This end wall of an indoor busway plug carries the handle, cover latch and interlock slide. Positions are (x, height) from the middle of its lower edge, seen from inside. Body flanges, 400 apart, have M5 nuts at (±211, 45) and (±211, 162). The handle's 19.7 mm shaft is at (−88, 104), with a bearing bracket inside, up to 54 either side, and a stop outside at x −62 to −18, heights 61 to 147. A key bracket covers the outside to height 22, x ±138. Rivets with 6 mm tails guide the slide at (−88, 174) and the latch at (22, 140) and (22, 175). Return springs hang at x −108 and −61, height 206, 15 inside. The shut cover rests at 208.5; its side lips, 447 apart, reach down to 193 and must centre within 1 mm. The handle may be pulled against its stop with 200 N at 200 mm. 1,200 a year.

A handle pulled hard onto its stop puts 200 N × 0.2 m = 40 N m into this wall, about the shaft and so in the wall's own plane. The wall also bends, because the handle meets its stop 7.5 mm or more outside it. It is therefore 2.5 mm DC01 steel, (2.5/1.5)³ = 4.6 times as stiff in bending as 1.5 mm sheet. Laser cutting makes the outline and all holes in one pass. The wall is powder coated after its brackets are spot welded on, with bearings and earth points masked.

- **Shaft:** the 20 mm bore leaves 0.3 mm of play.
- **Cover:** an ear on each side stands 2.9 mm beyond the 440 mm width, which leaves 0.6 mm to the cover's lip. Its upper edge slopes over 6 mm, so the closing cover slides into place.
- **Springs:** two tabs 14 mm wide are bent inward from the top edge, with 3 mm holes for the spring hooks 15 mm inside. They save two welded anchors. Notches leave 3 mm beside each tab, so it can be bent without tearing the wall.

The part in build123d (millimetres):

```python
"""Line wall. A heavier end plate with the handle's bearing, two spring anchors, and two ears that centre the shut cover"""

from math import radians, tan
from build123d import *

SHEET = 1.5
WALL_T = 2.5
SCREW_CLEAR = 5.8
WIDTH, LENGTH, DEPTH = 440, 478, 210
BACK = 50  # height of the back on its rails
TOP = BACK + DEPTH
RIM = TOP - SHEET
SIDE, END = WIDTH / 2, LENGTH / 2
WALL_SCREWS = [(x, TOP - down) for x in (-211, 211) for down in (48, 165)]
COVER_W = 450
COVER_PLAY = 0.6
PAN = BACK + 25
BASE_H = 40
DECK = PAN + BASE_H
AXIS_H = 39
AXIS_Z = DECK + AXIS_H
RIVET_TAIL = 6
RIVET_HOLE = RIVET_TAIL + 0.1
HANDLE_X = -88
BORE = 20
LATCH_X = 22
LATCH_Z = TOP - 70
LATCH_STOP = 35
SLIDE_RIVET = 70
WALL_RIVETS = [(HANDLE_X, AXIS_Z + SLIDE_RIVET), (LATCH_X, LATCH_Z), (LATCH_X, LATCH_Z + LATCH_STOP)]
RETURN_X = (HANDLE_X - 20, HANDLE_X + 27)
RETURN_Y = END - 15


def bent(plane, points, t, start, end, r=None):
    """A strip bent along a centre line in a plane, from start to end across it; inside radius r, or t."""
    path = [Vector(p) for p in points]
    ways = [(b - a).normalized() for a, b in zip(path, path[1:])]
    with BuildPart() as strip:
        with BuildSketch(plane.offset(start)):
            for side in (Side.LEFT, Side.RIGHT):
                with BuildLine():
                    at = path[0]
                    for corner, before, after in zip(path[1:], ways, ways[1:]):
                        setback = ((r or t) + t / 2) * tan(radians(before.get_angle(after)) / 2)
                        Line(at, corner - before * setback)
                        at = corner + after * setback
                        TangentArc(corner - before * setback, at, tangent=before)
                    Line(at, path[-1])
                    offset(amount=t / 2, side=side)
                make_face()
        extrude(amount=end - start, dir=plane.z_dir)
    return strip.part


def end_plate(t):
    with BuildPart() as wall:
        with BuildSketch(Plane.XZ):
            RectangleRounded(WIDTH, RIM - BACK, 2, align=(Align.CENTER, Align.MIN))
            with Locations((0, -BACK)), Locations(WALL_SCREWS):
                Circle(SCREW_CLEAR / 2, mode=Mode.SUBTRACT)
        extrude(amount=-t)
    return wall.part


m, high, ear = WALL_T / 2, RIM - BACK, COVER_W / 2 - SHEET - COVER_PLAY
anchor = bent(Plane.YZ, [(m, high - 12), (m, high - m), (RETURN_Y - END - 6, high - m)], WALL_T, -7, 7)
with BuildPart() as wall:
    add(end_plate(WALL_T))
    with BuildSketch(Plane.XZ):
        Polygon((SIDE, high - 15), (ear, high - 13), (ear, high - 8), (SIDE, high - 2), align=None)
        mirror(about=Plane.YZ)
    extrude(amount=WALL_T, dir=(0, 1, 0))
    with BuildSketch(Plane.XZ):
        with Locations((HANDLE_X, AXIS_Z - BACK)):
            Circle(BORE / 2)
        with Locations((0, -BACK)), Locations(WALL_RIVETS):
            Circle(RIVET_HOLE / 2)
        with Locations([(x, high) for x in RETURN_X]):
            RectangleRounded(20, 14, 1.2)
    extrude(amount=-WALL_T, mode=Mode.SUBTRACT)
    with Locations([(x, 0) for x in RETURN_X]):
        add(anchor)
        with Locations((0, RETURN_Y - END)):
            Hole(1.5)

result = wall.part
```
